A robot's right leg turns about a vertical axis and swings about a horizontal one, and this bracket joins the two drives. 100 a year, indoor use.

Measure from the hip centre on the horizontal swing axis. The upper drive's output face looks down, 80 mm above the datum, 20 inboard and 82 behind. It has a 22 mm spigot, six M5 on a 38 mm circle and a 6 mm dowel 19 mm inboard of its axis. Its screws go in from below.

The swing drive's output face is 22 mm inboard and looks outboard. Its fixed spigot is 104 mm in diameter and reaches from 1.5 to 11.5 mm behind that face. Behind it the body is 124 mm across, with six M5 on a 115 mm circle and a 4 mm dowel at the front. The thigh turns right against the output face, so nothing may stand outboard of 23.5 mm inboard at the height of the drive.

Peak torque is 250 N m about the swing axis.

The two faces stand at right angles and close together, so the bracket is an L milled from a 7075 billet: a level plate under the upper drive and an upright one round the swing drive's spigot.

The upright is 10 mm thick and fills the spigot's length, from 23.5 to 33.5 mm inboard. A 65 mm radius leaves a 13 mm ring round the 104 mm bore. The M5 heads are sunk, since the thigh passes 1.5 mm away.

The level plate is 14 mm thick. Its weakest section lies at the first screw hole behind the upright, with about 48 mm of width left. 250 N m over 48.5 × 14² / 6 = 1,580 mm³ gives 158 MPa, about a third of what 7075 yields at.

The nearest screw of the upper drive goes up just beside the upright, and its head would foul the face by 0.75 mm. A relief 1.2 mm deep lets it past.

The model, in FreeCAD:

```python
"""Right hip yaw bracket."""

import math
import FreeCAD as App
import Part
from FreeCAD import Vector

X, Y, Z = Vector(1, 0, 0), Vector(0, 1, 0), Vector(0, 0, 1)
ANKLE_Z, SHIN, THIGH = 70, 345, 385
HIP = Vector(120, -32, ANKLE_Z + SHIN + THIGH)
YAW_X, YAW_Y, YAW_Z = 100, 50, 880  # output face of the hip yaw drive
METRIC = {5: {"clear": 5.5, "sink": 9.5}}
SUNK = 0.3  # a head lies this far under the face
LEAD_IN = 0.5  # the chamfer at a bore's mouth
LEG_STACK = {"face": 1.5, "shoulder": 11.5, "pin": 4}
LARGE = {"nose": 104, "mount": 5, "mount_circle": 115}
MEDIUM = {"out": 5, "out_circle": 38, "pin": 6, "pilot": 22}
LARGE_MOUNT = 65
UPRIGHT = App.Rotation(Vector(1, 1, 1), 120)  # u along y, v along z, normal along x
YAW_FROM_HIP = App.Placement(Vector(YAW_X, YAW_Y, YAW_Z) - HIP, App.Rotation(Y, 180))
PITCH_SEAT = App.Placement(Vector(-22, 0, 0), UPRIGHT)  # from the hip


def polar(r, degrees):
    return r * math.cos(math.radians(degrees)), r * math.sin(math.radians(degrees))


def belt(*wheels):
    """The face inside a belt that runs anticlockwise round circles (u, v, r); a negative r is a hollow corner."""
    normals, edges = [], []
    for a, b in zip(wheels, wheels[1:] + wheels[:1]):
        normals.append(math.atan2(b[1] - a[1], b[0] - a[0]) - math.acos(round((a[2] - b[2]) / math.dist(a[:2], b[:2]), 12)))

    def on(w, t):
        return Vector(w[0] + w[2] * math.cos(t), w[1] + w[2] * math.sin(t), 0)

    for k, w in enumerate(wheels):
        t0, t1 = normals[k - 1], normals[k]
        turn = (t1 - t0) % math.tau - (math.tau if w[2] < 0 else 0)
        edges.append(Part.Arc(on(w, t0), on(w, t0 + turn / 2), on(w, t1)).toShape())
        a, b = on(w, t1), on(wheels[(k + 1) % len(wheels)], t1)
        if (b - a).Length > 1e-6:
            edges.append(Part.LineSegment(a, b).toShape())
    return Part.Face(Part.Wire(edges))


def holes(shape, points, way, d, depth):
    for p in points:
        shape = shape.cut(Part.makeCylinder(d / 2, depth, p, way))
    return shape


def counterbored(shape, points, way, m, depth, sink=True):
    shape = holes(shape, points, way, METRIC[m]["clear"], depth)
    if sink:
        shape = holes(shape, points, way, METRIC[m]["sink"], m + SUNK)
    return shape


def bored(shape, at, way, d, depth):
    """A seat, from its mouth."""
    shape = holes(shape, [at], way, d, depth)
    return shape.cut(Part.makeCone(d / 2 + LEAD_IN, d / 2, LEAD_IN, at, way))


def bolt_circle(seat, d, z=0, count=6, first=30):
    return [seat.multVec(Vector(*polar(d / 2, first + k * 360 / count), z)) for k in range(count)]


def drive_mount(shape, size, seat):
    """The bore for a drive's nose, its dowel's hole and the six sunk screws."""
    t = LEG_STACK
    way = seat.Rotation.multVec(Z)
    depth = t["shoulder"] - t["face"]
    shape = bored(shape, seat.multVec(Vector(0, 0, -t["shoulder"])), way, size["nose"], depth)
    shape = counterbored(shape, bolt_circle(seat, size["mount_circle"], -t["face"]), -way, size["mount"], depth)
    mount_pin = seat.multVec(Vector(-size["mount_circle"] / 2, 0, -t["face"]))
    return holes(shape, [mount_pin], -way, t["pin"], depth)


def drive_output(shape, size, seat, thickness, sink=True):
    """The bore for an output flange's pilot, its dowel's hole and the six screws."""
    way = seat.Rotation.multVec(Z)
    shape = bored(shape, seat.Base, way, size["pilot"], thickness)
    shape = counterbored(shape, bolt_circle(seat, size["out_circle"], thickness), -way, size["out"], thickness, sink)
    output_pin = seat.multVec(Vector(size["out_circle"] / 2, 0, 0))
    return holes(shape, [output_pin], way, size["pin"], thickness)


def make_left_hip_yaw_bracket():
    x, y, top = YAW_FROM_HIP.Base
    x0, x1 = PITCH_SEAT.Base.x - LEG_STACK["shoulder"], PITCH_SEAT.Base.x - LEG_STACK["face"]

    plate = belt((x, y, 28), (x0 - 8, -24, 8), (x1 + 8, -24, 8))
    plate = plate.translated(Z * (top - 14)).extrude(Z * 14)

    web = belt((0, 0, LARGE_MOUNT), (57.5, top - 20.5, -6.5), (57.5, top - 10, 4), (-36, top - 10, 4))
    web.Placement = App.Placement(Vector(x0, 0, 0), UPRIGHT)
    web = web.extrude(X * (x1 - x0))

    bracket = plate.fuse(web).removeSplitter()
    # the way of the nearest screw of the yaw drive's flange
    bracket = bracket.cut(Part.makeBox(1.2, 10, 80, Vector(x1 - 1.2, 60, -40)))
    bracket = drive_mount(bracket, LARGE, PITCH_SEAT)
    bracket = drive_output(bracket, MEDIUM, YAW_FROM_HIP, 14, sink=False)
    return bracket.removeSplitter()


part = make_left_hip_yaw_bracket()

result = part.mirror(Vector(0, 0, 0), X)
Part.show(result)
```
